Two gears of a servo spin freely on one fixed pin, and this is that pin. Their bores are 1.03 and 1.04 mm. Take the face of the pad on the gear deck as datum. The pin is pressed into a blind seat there, 0.99 mm across and 0.85 deep. Its other end enters a blind hole in the cover, 1.01 mm across, which starts 8.9 mm above the datum and is 2.45 deep; it mustn't touch that floor.

At stall the upper gear pushes sideways with up to 53 N, centred 6.45 mm above the datum. The lower gear turns at up to 4,300 rpm. Both run in grease, and some damp may get in. Quantity: 100,000 a year.

The bores settle the diameter at 1 mm, so strength has to come from the steel. Taken as a point load between two supports, 53 N bends the pin with 53 x 6.45 x 2.45 / 8.9 = 94 N mm. On a 1 mm round that is about 960 MPa. The real load is spread along the gear, so this is an upper bound, but soft wire would still bend. Through-hardened 100Cr6 carries it and gives the gears a hard running surface.

The pin is cut from wire and pointed on a header, hardened, then ground centreless. That route favours a plain cylinder, so it has no shoulder or groove. At 12 mm long it fills the lower seat, enters the cover by 2.25 mm and leaves 0.2 mm free at the end. Bevels of 0.1 mm at both ends start it into its seats, and make it reversible for the assembler.

CAD program (build123d, mm):

```python
"""Gear pin, from z = 0 at its lower end; the pad's face, the brief's datum, lies at z = 0.85."""

from build123d import *

PIN_D = 1
PIN_L = 12
PIN_BEVEL = 0.1
BOTTOM = (Align.CENTER, Align.CENTER, Align.MIN)

with BuildPart() as pin:
    Cylinder(PIN_D / 2, PIN_L, align=BOTTOM)
    chamfer(pin.edges().filter_by(GeomType.CIRCLE), PIN_BEVEL)

result = pin.part
```
